We need 60,000 seals a year, two per dock, between a water tank and its hinged lid. The seal stays on the lid and keeps water from slopping out when the tank is carried.

Take the tank's flat rim as datum. Its outline is 146 x 111 mm with 6 mm corners. The hollow inside is 135 x 99 mm; the rim is 5.5 mm wide at the sides and back and 6.5 mm at the front. The lid's flat underside covers the whole rim but for the front 3 mm. A plug on the lid, 133.4 x 97.4 mm, stands 2 mm down from that underside, over the hollow; it starts 7.3 mm from the rim's front edge and is centred sideways.

Shut, lid and rim are 1.5 mm apart. While the latch snaps over, the front closes to 1.2 mm. The lid is shut by hand, daily. Tap water, dirty water and mild floor cleaner touch the seal.

A hand-closed lid can't press hard, so the seal has to be soft: closed-cell foam, die cut as a flat frame. Its upper face is backed with a water-resistant adhesive, which holds it on the lid's underside.

It is 2 mm thick. In the 1.5 mm gap it is squeezed by a quarter, and by 40 % at the front while the latch snaps. Both are light work for foam.

The outline follows the rim, 146 mm wide with 6 mm corners. The frame is 4.2 mm wide at the sides and back and 5 mm at the front. The extra width matters there, because the lid only begins 3 mm behind the rim's edge: 2.2 mm of foam is really squeezed. That is the narrowest place of the seal, and the one to watch in a tilt test.

The window is 137.6 x 101.6 mm. It leaves about 2 mm round the lid's plug, so the frame goes over the plug easily when it is stuck on and the squeezed foam has room to bulge, and it keeps the inner edge on the rim.

The part in build123d (millimetres):

```python
"""Tank gasket, drawn unsqueezed. z = 0 is the tank's rim, whose front edge lies at y = 218."""

import math
from build123d import *

DRAFT = 0.6
TANK_HALF = 71
TANK_Y = (221, 327)


def sketch(edges):
    face = Face(Wire(edges))
    return face if face.normal_at().Z > 0 else -face


def poly(*corners):
    """An outline through (u, v) or (u, v, corner radius); ("arc", u, v) is a point on an arc between its neighbours."""
    ends, edges, first = [], [], int(corners[0][0] == "arc")
    corners = corners[first:] + corners[:first]
    for before, here, after in zip(corners[-1:] + corners, corners, corners[1:] + corners[:1]):
        if here[0] == "arc":
            ends[-1] += [Vector(here[1:])]
            continue
        at = Vector(here[:2])
        ends.append([at, at])
        if len(here) > 2 and here[2]:
            a, b = (Vector(before[:2]) - at).normalized(), (Vector(after[:2]) - at).normalized()
            half = math.acos(a.dot(b)) / 2
            ends[-1] = [at + a * (here[2] / math.tan(half)), at + b * (here[2] / math.tan(half))]
            edges.append(Edge.make_three_point_arc(ends[-1][0], at + (a + b).normalized() * (here[2] / math.sin(half) - here[2]), ends[-1][1]))
    for here, after in zip(ends, ends[1:] + ends[:1]):
        edges.append(Edge.make_three_point_arc(*here[1:], after[0]) if len(here) > 2 else Edge.make_line(here[1], after[0]))
    return sketch(edges)


def rect(u0, u1, v0, v1, r=0, inset=0):
    (u0, u1), (v0, v1) = sorted((u0, u1)), sorted((v0, v1))
    return poly((u0 + inset, v0 + inset, r), (u1 - inset, v0 + inset, r), (u1 - inset, v1 - inset, r), (u0 + inset, v1 - inset, r))


def prism(face, start, end, draft=DRAFT, along="Z"):
    """A sketch extruded from one level to another, shrinking by the draft. Its u, v are x, y along Z; y, z along X; x, z along Y."""
    plane, way = {"Z": (Plane.XY, 1), "X": (Plane.YZ, 1), "Y": (Plane.XZ, -1)}[along]
    reach = (end - start) * way
    solid = Solid.extrude_taper(face, (0, 0, abs(reach)), draft) if draft else Solid.extrude(face, (0, 0, reach))
    if solid.center().Z * reach < 0:
        solid = solid.mirror(Plane.XY)
    return solid.moved(plane.offset(start * way).location)


def pad(faces, start, end, draft=DRAFT, along="Z", mode=Mode.ADD):
    add([prism(face, start, end, draft, along) for face in (faces if isinstance(faces, list) else [faces])], mode=mode)


def pocket(faces, start, end, draft=DRAFT, along="Z"):
    pad(faces, start, end, draft, along, Mode.SUBTRACT)


def cut_sheet(thickness, outline, *windows):
    with BuildPart() as p:
        pad(outline, 0, thickness, 0)
        if windows:
            pocket(list(windows), 0, thickness, 0)
    return p.part


result = cut_sheet(2, rect(-TANK_HALF - 2, TANK_HALF + 2, TANK_Y[0] - 2.8, TANK_Y[1] + 2, 6), rect(-TANK_HALF, TANK_HALF, *TANK_Y, 4, 2.2))
```
